A survey drone's batteries and avionics lie under an opening in the back of its plastic pod. This part closes it.

- Datum: x aft from a point 21 mm ahead of the pod's nose, y from the centreline, z up from the floor.
- Opening: x 199.5 to 812.5, y ±80.5, corner radius 1.5 mm.
- The pod's back is a half superellipse of exponent 3 above z 315, with its half width drawn in by 0.03 mm for each mm of height. Its crown is at z 478, 508 and 502 at x 300, 550 and 850, with half widths of 118, 134 and 132 mm.
- A ledge 1.78 mm below the pod's outside carries sponge strip 8 wide and 2 thick, which seals at about 30% squeeze.
- M4 inserts at x 222 (y 0), x 475 (y ±55) and x 790 (y ±35), under 2 mm rubber washers seated 2.1 mm below the outside.
- Suction up to 50 N; rain and sun.
- Opened at every battery change.
- 100 a year.

The lid must follow a double-curved back, shed rain and stay light. ASA stands sunlight, and vacuum forming in a hollow tool gives an accurate outside at low tool cost for 100 a year.

The wall is 1.6 mm. Set flush, it would leave only 0.18 mm above the ledge, with no room for a seal. The outside therefore stands 1.2 mm proud of the pod. Its inner face is then 0.4 mm below the pod's surface, which leaves 1.38 mm for the 2 mm sponge: 31% squeeze. The same face presses the rubber washers by 0.3 mm.

The plan size is 612 x 160 mm, which leaves 0.5 mm along every side. Five 4.5 mm holes, drilled square to the surface, take the M4 screws. Suction is about 10 N a screw, but the sponge pushes harder: 1.5 m of it, 8 mm wide, at roughly 0.02 N/mm² gives 240 N, so about 58 N a screw in all. The weak point is the seal between screws, which are up to 315 mm apart along the length; only the curved shape stiffens the edge there. Even if the arched section (about 6000 mm⁴, ASA at 2000 N/mm²) kept its shape, the sponge's 0.32 N/mm from both edges would bow it by 0.32 x 315⁴ / (185 x 2000 x 6000) = 1.4 mm, and the sponge is squeezed by only 0.62 mm.

The lid therefore loses most of its squeeze between the screws and does not keep rain out by itself. Weatherproof vinyl tape, 25 mm wide, goes over the gap all round at every closing and makes the seal. The sponge stops pushing once the edge has risen by its 0.62 mm, so the tape crosses a step of about 1.2 + 0.6 = 1.8 mm and the 0.5 mm gap, and still sticks to about 11 mm on each side. It is laid after the screws are tight, so it doesn't carry the sponge's push. Even all the suction would load it by only 50 N / 1544 mm = 0.03 N/mm, and such tape peels at about 0.2 N/mm.

Each closing takes about 1.7 m of new tape, or 8 g, on clean, dry plastic: the rear length first, then the sides, then the front, so that each laps over the one behind it. The screw heads lie at least 18 mm from the lid's edge, clear of the tape. The taped lid still needs a rain test.

The model, in CadQuery:

```python
"""Front hatch. Vinyl tape 25 wide goes over the gap all round at every closing."""

import math
import cadquery as cq

POD_WALL = 1.6
POD = [(20, 90, 260, 432), (300, 118, 234, 478), (550, 134, 212, 508), (850, 132, 196, 502), (1200, 113, 192, 448), (1450, 85, 207, 398), (1640, 62, 227, 352)]
POD_NOSE, POD_MID, POD_FULL = 150, 315, (3.0, 2.4)
FRAME_X = {"nose": 200, "gear": 453, "wing": 812}
HATCHES = {"front": (FRAME_X["nose"], FRAME_X["wing"], 80)}  # from, to, half width
HATCH_PROUD = 1.2
HATCH_SCREWS = {"nose": (FRAME_X["nose"], 22, (0,)), "gear": (FRAME_X["gear"], 22, (-55, 55)), "wing": (FRAME_X["wing"], -22, (-35, 35))}  # by lug: frame, x from the frame, y


def blend(rows, count):
    """Rows at even steps, on curves that pass through the given ones and never overshoot them."""
    steps = [math.hypot(b[0] - a[0], max(abs(v - u) for u, v in zip(a[1:], b[1:]))) for a, b in zip(rows, rows[1:])]
    rates = [[(v - u) / h for u, v in zip(a, b)] for a, b, h in zip(rows, rows[1:], steps)]
    slopes = [rates[0], *([2 * p * q / (p + q) if p * q > 0 else 0 for p, q in zip(a, b)] for a, b in zip(rates, rates[1:])), rates[-1]]
    out = []
    for i in range(count):
        s, k = i * sum(steps) / (count - 1), 0
        while k < len(steps) - 1 and s > steps[k]:
            s, k = s - steps[k], k + 1
        t, h = s / steps[k], steps[k]
        out.append(tuple((1 + 2 * t) * (1 - t) ** 2 * a + t * (1 - t) ** 2 * h * p + t * t * (3 - 2 * t) * b + t * t * (t - 1) * h * q for a, b, p, q in zip(rows[k], rows[k + 1], slopes[k], slopes[k + 1])))
    return out


def arch(x, y0, y1, high, full, lean=0.03):
    """Half a full oval across X, from y1 over its crown to y0; its sides lean in for draft."""
    y, half, lean = (y0 + y1) / 2, (y1 - y0) / 2, lean * abs(high)
    turns = [k * math.pi / 400 for k in range(401)]
    rise = [abs(math.sin(t)) ** (2 / full) if 0 < k < 400 else 0 for k, t in enumerate(turns)]
    fine = [cq.Vector(x, y + (half - lean * r) * math.copysign(abs(math.cos(t)) ** (2 / full), math.cos(t)), high * r) for t, r in zip(turns, rise)]
    run = [0]
    for a, b in zip(fine, fine[1:]):
        run.append(run[-1] + (b - a).Length)
    points = [fine[0]]
    for k in range(1, 12):
        s = run[-1] * k / 12
        i = sum(r <= s for r in run) - 1
        points.append(fine[i] + (fine[i + 1] - fine[i]) * ((s - run[i]) / (run[i + 1] - run[i])))
    points.append(fine[-1])
    ways = [cq.Vector(0, -lean, way * high).normalized() * (run[-1] / 12) for way in (1, -1)]
    return cq.Edge.makeSpline(points, tangents=ways, parameters=list(range(13)), scale=False)


def hull_rows(rows, nose, wall, count):
    """Rows (x, y0, y1, z0, z1) with a domed nose, drawn in by the wall."""
    x, y0, y1, z0, z1 = rows[0]
    y, half = (y0 + y1) / 2, (y1 - y0) / 2
    rows = [(x + nose * (1 - math.sqrt(1 - f * f)), y - half * f, y + half * f, z0 * f, z1 * f) for f in (0.12, 0.25, 0.4, 0.55, 0.7, 0.82, 0.9, 0.96)] + rows[1:]
    rows, out = blend(rows, count), []
    for k, r in enumerate(rows):
        a, b = rows[max(k - 1, 0)], rows[min(k + 1, count - 1)]
        slopes = [math.atan2(b[i] - a[i], b[0] - a[0]) * (-1) ** i for i in range(1, 5)]
        lean = sum(slopes) / 4 if k < count - 1 else 0
        out.append((r[0] + wall * math.sin(lean), *(r[i] - (-1) ** i * wall * (1 - math.sin(lean) * math.sin(s)) / math.cos(s) for i, s in enumerate(slopes, 1))))
    return out


def hull(rows, full):
    """A smooth solid along X, parted at z = 0; full: how square it is above and below."""
    return cq.Solid.makeLoft([cq.Wire.assembleEdges([arch(x, y0, y1, z1, full[0]), arch(x, y0, y1, z0, full[1])]) for x, y0, y1, z0, z1 in rows])


def pod_body(wall=0):
    rows = hull_rows([(x, -w, w, low - POD_MID, top - POD_MID) for x, w, low, top in POD], POD_NOSE, wall, 48)
    return cq.Workplane(obj=hull(rows, POD_FULL)).translate((0, 0, POD_MID))


def hatch_body(wall=0):
    return pod_body(wall - HATCH_PROUD)


FAR = 3000


def on_back(body, x, y=0):
    """Where a line from above meets the body's back, and the way square out of the skin."""
    line = cq.Edge.makeLine(cq.Vector(x, y, 600), cq.Vector(x, y, POD_MID + 20))
    inside = line.intersect(body.val())
    point = max((v.Center() for v in inside.Vertices()), key=lambda p: p.z)
    normal = body.faces(">Z").val().normalAt(point)
    return point, normal if normal.z > 0 else normal * -1


def screw_hole(point, normal, d=4.5, depth=8):
    return cq.Workplane(obj=cq.Solid.makeCylinder(d / 2, depth, point + normal * 3, normal * -1))


x0, x1, half = HATCHES["front"]
outside = hatch_body()
hatch = (
    outside
    .intersect(cq.Workplane("XY", origin=(x0, -half, POD_MID)).box(x1 - x0, 2 * half, FAR - POD_MID, centered=False))
    .cut(hatch_body(POD_WALL))
)
for x, reach, ys in HATCH_SCREWS.values():
    for y in ys:
        hatch = hatch.cut(screw_hole(*on_back(outside, x + reach, y)))

result = hatch
```
